Small pinion in the middle of a servo's gear train. A larger wheel is fixed to its lower end and drives it; it drives the next wheel. Heights are from the underside of its teeth.
- Driven wheel: 48 teeth, module 0.3, 20 degrees, profile shift −0.35, case-hardened steel, centres 8.87 mm apart, at z 1.9 to 4.4 mm. Ratio 48:11.
- The driving wheel's hub fills z 0 to 1.5 mm and passes on 0.24 N m at worst.
- It turns in two oil-filled bronze bushes, bore 2 mm, length 2 mm: one ends at z −0.05, the other starts at z 4.55.
- Tooth force up to 145 N; the upper bush takes 105 N.
- About 670 rpm, greased.
- The shop can't grind bores under 3 mm; it can grind outside diameters.
- 50,000 a year.

Eleven teeth at module 0.3 leave 2.76 mm across the roots, even with a profile shift of +0.35. A 2 mm bore would leave 0.38 mm of rim, and it couldn't be ground after hardening. So the shaft and pinion are one piece, with a journal at each end.

The journals are 1.985 mm across and 2.1 mm long, ground to run in the bushes. The upper one takes 105 N about 1.15 mm from its shoulder, which is 121 N mm of bending on 0.77 mm³, or about 160 MPa. That is easy for 16MnCr5, which I choose for its case-hardened flanks.

Hobbing runs the full 4.4 mm, as there is no gap for the cutter to stop in. Over the lowest 1.5 mm the teeth are turned down to 3.5 mm, and this part is pressed into a toothed hole in the hub. Between the bushes the pinion has 0.2 mm of end float.

The model, in build123d:

```python
"""Second pinion."""

import math
from collections import namedtuple
from build123d import *

LEAD_IN = 0.3
Teeth = namedtuple("Teeth", "module count shift backlash angle", defaults=(0.02, 20))
PINION_2 = Teeth(0.3, 11, 0.35)
PINION_2_L = 4.4
HAT_ROOF = 1.5
TOOTH_EDGE = 0.2
SPINDLE_D, SPINDLE_L = 1.985, 2.1  # journals of pinion 2, which is too slim for a bore


def pitch_d(gear):
    return gear.module * gear.count


def tip_d(gear):
    return pitch_d(gear) + 2 * gear.module * (1 + gear.shift)


def root_d(gear):
    return pitch_d(gear) - 2 * gear.module * (1.25 - gear.shift)


def seat_d(pinion):
    """The pinion's teeth are turned down to this where they enter the wheel."""
    return round(pitch_d(pinion) + 2 * pinion.module * pinion.shift, 1)


UP = (Align.CENTER, Align.CENTER, Align.MIN)


def polar(radius, angle):
    return radius * math.cos(angle), radius * math.sin(angle)


def half_tooth(gear, radius):
    """Half the angle that an involute tooth takes at this radius."""
    pressure = math.radians(gear.angle)
    thickness = gear.module * (math.pi / 2 + 2 * gear.shift * math.tan(pressure)) - gear.backlash
    roll = math.acos(min(pitch_d(gear) / 2 * math.cos(pressure) / radius, 1))
    return thickness / pitch_d(gear) + math.tan(pressure) - pressure - math.tan(roll) + roll


def tooth_gaps(gear):
    """What the hob takes from the blank; a tooth stays on +x."""
    middle, top = math.pi / gear.count, tip_d(gear) / 2 + 0.05 * gear.module
    root = root_d(gear) / 2
    start = max(root, pitch_d(gear) / 2 * math.cos(math.radians(gear.angle)))
    radii = [start + (top - start) * (k / 5) ** 1.5 for k in range(6)]
    with BuildSketch() as gap:
        with BuildLine():
            rims, feet = [], []
            for side in (-1, 1):
                flank = [polar(r, side * (middle - half_tooth(gear, r))) for r in radii]
                feet.append(polar(root, side * (middle - half_tooth(gear, root))))
                rims.append(flank[-1])
                Spline(*flank)
                if start > root:
                    Line(feet[-1], flank[0])
            Line(*feet)
            Polyline(rims[0], (top + gear.module, 0), rims[1])
        make_face()
    with BuildSketch() as gaps:
        with PolarLocations(0, gear.count, start_angle=math.degrees(middle)):
            add(gap.sketch)
    return gaps.sketch


def turned(*profile):
    """Half section of a round piece, as (diameter, z)."""
    with BuildSketch(Plane.XZ) as section:
        Polygon(*[(d / 2, z) for d, z in profile], align=None)
    return section.sketch


def pinion_profile(gear, length, seat_l):
    """Outside of a pinion's blank, from the seat's end up."""
    tip, edge = tip_d(gear), TOOTH_EDGE
    foot = [(seat_d(gear) - 2 * edge, 0), (seat_d(gear), edge), (seat_d(gear), seat_l), (tip, seat_l)] if seat_l else [(tip - 2 * edge, 0), (tip, edge)]
    return foot + [(tip, length - edge), (tip - 2 * edge, length)]


def pinion(gear, length, seat_l, bore=0, lead=0):
    """The bore's lead-in is at the end away from the seat."""
    hole = [(bore + 2 * lead, length), (bore, length - lead)] if lead else [(bore, length)]
    with BuildPart() as body:
        revolve(turned((bore, 0), *pinion_profile(gear, length, seat_l), *hole), Axis.Z)
        extrude(tooth_gaps(gear), length, mode=Mode.SUBTRACT)
    return body.part


with BuildPart() as body:
    with Locations((0, 0, -SPINDLE_L)):
        Cylinder(SPINDLE_D / 2, PINION_2_L + 2 * SPINDLE_L, align=UP)
    chamfer(body.edges().filter_by(GeomType.CIRCLE), LEAD_IN)
    add(pinion(PINION_2, PINION_2_L, HAT_ROOF))

result = body.part
```
